A floor robot that counts motor steps needs drive wheels without slip or slack on their shafts, 400 a year. The motor's shaft stands 10 mm out of its front face, is 5 in diameter and has two flats, 3 apart and 6 long, at its end. Out from that face, a bush round the shaft rises 1.5 mm, a neighbouring part beside the shaft 2.1 mm, and two screw heads 19 mm from the shaft 3 mm. The tyre is a rubber O-ring of 63 x 3 that must run at 75 mm outside diameter, with its middle in the plane of the shaft's end. Each wheel carries up to 10 N and passes 34 mN m, and is fitted once, by a beginner with a 2.5 mm hex key.

Slack on the shaft would show up as a wrong turn, so the bore has flats of its own, 0.2 mm wide of the shaft's, and a set screw takes up that play: an M3 x 8 socket head cap screw, which fits the 2.5 mm key where a headless M3 would need 1.5 mm. It runs in a steel nut trapped in the hub, because printed thread would not bear its thrust: 0.15 N m gives about 0.15/(0.2 x 0.003) = 250 N. Outside the nut the hub keeps 3.8 mm of plastic.

The hub is 18 mm across and 10.8 mm long. It ends 3.6 mm from the motor's face, 1.5 mm clear of the nearest part. The bore's floor stops the shaft's end in the tyre's plane.

I print the wheel in PETG with its outer face down, so bore and groove stand upright. The groove's upper flank rises at 45° and needs no support. It stretches the O-ring to 69 mm inside, a tenth, which holds it without glue.

A notch in the rim lets the hex key reach the set screw before the tyre goes on. Five 21 mm openings lighten the 4 mm web.

The model, in OpenSCAD:

```openscad
// Wheel. Outer face on z = 0; the set screw comes from +x.

$fn = 96;
eps = 0.01;

PLAY = 0.3;  // between a printed face and what it takes
LEAD_IN = 0.4;
HEX_KEY = 2.5;
CLEAR = 3.4;
NUT_AF = 5.5;  // ISO 4032 M3
NUT_H = 2.4;
WHEEL_D = 75;
CORD = 3;
TYRE_R = (WHEEL_D - CORD) / 2;
WHEEL_W = 8;
WEB_T = 4;
TYRE_AT = 4.4;  // from the outer face
FACE_R = 33.2;
LIP_R = 35.8;
RIM_R = 31;
OPENINGS = 5;
OPENING_D = 21;
OPENING_CIRCLE = 39.5;
HUB_D = 18;
HUB_H = 10.8;  // the set screw takes 0.15 N m; one turn more, and its head lands on the hub
SET_SCREW_AT = 7;  // from the outer face
NUT_AT = 2.8;  // from the axis
HUB_PLAY = 0.2;  // across shaft and nut; the set screw takes it up
KEY_WAY = 4.4;  // notch in the rim for the hex key
SHAFT_D = 5;
FLATS = 3;
FLATS_L = 6;

function polar(radius, angle, about = [0, 0]) = about + radius * [cos(angle), sin(angle)];

groove = CORD / 2;
lip = sqrt(pow(groove, 2) - pow(TYRE_R - LIP_R, 2));
lip_angle = 180 + atan2(lip, TYRE_R - LIP_R);
shoulder = polar(groove, 135, [TYRE_R, TYRE_AT]);
inner_lip = shoulder[1] + LIP_R - shoulder[0];  // this flank rises at 45 degrees, so that it prints unsupported
groove_steps = 24;

module body() {
    rotate_extrude($fn = 192)
        polygon(concat(
            [
                [LIP_R, TYRE_AT - lip],
                [LIP_R, LIP_R - FACE_R],
                [FACE_R, 0],
                [0, 0],
                [0, HUB_H],
                [HUB_D / 2 - LEAD_IN, HUB_H],
                [HUB_D / 2, HUB_H - LEAD_IN],
                [HUB_D / 2, WEB_T],
                [RIM_R, WEB_T],
                [RIM_R, WHEEL_W],
                [LIP_R - 1, WHEEL_W],
                [LIP_R, WHEEL_W - 1],
                [LIP_R, inner_lip]
            ],
            [for (i = [0 : groove_steps - 1])
                polar(groove, 135 + (lip_angle - 135) * i / groove_steps, [TYRE_R, TYRE_AT])]
        ));
}

module openings() {
    for (i = [0 : OPENINGS - 1])
        rotate([0, 0, (180 + 360 * i) / OPENINGS])
            translate([OPENING_CIRCLE / 2, 0, -eps])
                cylinder(d = OPENING_D, h = WHEEL_W + eps);
}

module shaft_hole() {
    // takes the 28BYJ-48 shaft, 5 with flats 3 apart, down to its floor
    translate([0, 0, TYRE_AT])
        linear_extrude(HUB_H)
            intersection() {
                circle(d = SHAFT_D + HUB_PLAY);
                square([FLATS + HUB_PLAY, HUB_D], center = true);
            }

    // a mouth for the round part of the shaft, which leads the flats in
    bore = (SHAFT_D + HUB_PLAY) / 2;
    flats_end = TYRE_AT + FLATS_L - HUB_PLAY;
    rotate_extrude()
        polygon([
            [0, flats_end - LEAD_IN],
            [FLATS / 2, flats_end - LEAD_IN],
            [FLATS / 2 + LEAD_IN, flats_end],
            [bore, flats_end],
            [bore + LEAD_IN, HUB_H],
            [bore + LEAD_IN, HUB_H + eps],
            [0, HUB_H + eps]
        ]);

    // room for burrs under the shaft's end
    translate([0, 0, TYRE_AT - 0.9])
        cylinder(r = 1, h = 0.9 + eps);
}

module set_screw() {
    // the nut drops in from the hub's end
    translate([NUT_AT - PLAY, 0, SET_SCREW_AT])
        rotate([90, 0, 90])
            linear_extrude(NUT_H + PLAY) {
                rotate(30)
                    circle(d = (NUT_AF + HUB_PLAY) / cos(30), $fn = 6);
                translate([-(NUT_AF + HUB_PLAY) / 2, 0])
                    square([NUT_AF + HUB_PLAY, HUB_H]);
            }

    translate([0, 0, SET_SCREW_AT])
        rotate([90, 0, 90])
            cylinder(d = CLEAR, h = HUB_D);
}

module key_way() {
    translate([RIM_R + 2 - 8 / 2, -KEY_WAY / 2, SET_SCREW_AT - HEX_KEY * 0.7])
        cube([8, KEY_WAY, WHEEL_W]);
}

difference() {
    body();
    openings();
    shaft_hole();
    set_screw();
    key_way();
}
```
